- Locks a bin trolley to a hospital robot by rising into a hole in the trolley's catch plate.
- Datum: the actuator rod's shoulder, with the rod raised. The rod ends in an M8 stud, 12 mm long, and travels 50 mm.
- A plastic guide with a 25 mm bore surrounds the pin from −6 to +30 mm. The heads of its three screws, on a 46 mm circle, reach +33.8 mm.
- The catch plate lies from 73 to 76 mm and has a 25.6 mm hole, which may be up to 8 mm out of line as the pin comes up.
- With the rod lowered, the pin must be clear of the plate.
- The trolley pulls sideways with up to 320 N.
- The pin must be tightened on its stud from above, with the guide in place.
- Wet with disinfectant at times. 120 a year.

With the rod down, the plate's underside is 123 mm above the shoulder. A pin 110 mm long clears it by 13 mm. Raised, it stands 34 mm above the plate.

The top 16 mm taper to a 6 mm tip. A 25.6 mm hole then catches the tip up to 9.8 mm out of line, against the 8 mm asked for. The full diameter of 24.9 mm runs on to 94 mm, so the load never sits on the cone.

The sideways pull acts 44.5 mm above the guide: 320 × 44.5 / 1,516 = 9 MPa. Strength isn't the issue; the diameter follows from guide and hole. I turn it from 304, which stands the disinfectant and runs in the plastic guide without a coating.

The base is tapped M8, 16 mm deep. A 5 mm cross hole at 85 mm takes a bar for tightening. The pin is tightened with the rod raised. With the rod down the hole's lower edge is at 32.5 mm, above the guide but 1.3 mm below its screw heads, which would stop the bar.

The part in FreeCAD (millimetres):

```python
"""Coupling pin. Its point finds a hole that lies up to 9.8 aside."""

import FreeCAD as App
import Part
from FreeCAD import Vector

PITCH = {2.5: 0.45, 3: 0.5, 4: 0.7, 5: 0.8, 6: 1, 8: 1.25, 10: 1.5}
PIN_D = 25
PIN_LENGTH = 110
PIN_POINT = (6, 16)
PIN_THREAD = 16
TOMMY = (5, 85)


def tap(shape, d, depth):
    """A blind thread, with the tap drill three pitches deeper."""
    thread = Part.makeCylinder(d / 2, depth)
    tap_drill = Part.makeCylinder((d - PITCH[d]) / 2, depth + 3 * PITCH[d])
    return shape.cut(thread).cut(tap_drill)


radius = (PIN_D - 0.1) / 2
half_section = Part.makePolygon([
    Vector(0, 0, 0),
    Vector(radius - 1, 0, 0),
    Vector(radius, 0, 1),
    Vector(radius, 0, PIN_LENGTH - PIN_POINT[1]),
    Vector(PIN_POINT[0] / 2, 0, PIN_LENGTH),
    Vector(0, 0, PIN_LENGTH),
    Vector(0, 0, 0),
])
part = Part.Face(half_section).revolve(Vector(0, 0, 0), Vector(0, 0, 1), 360)
part = tap(part, 8, PIN_THREAD)
part = part.cut(Part.makeCylinder(TOMMY[0] / 2, PIN_D, Vector(-PIN_D / 2, 0, TOMMY[1]), Vector(1, 0, 0)))  # for a tommy bar

result = part
Part.show(result)
```
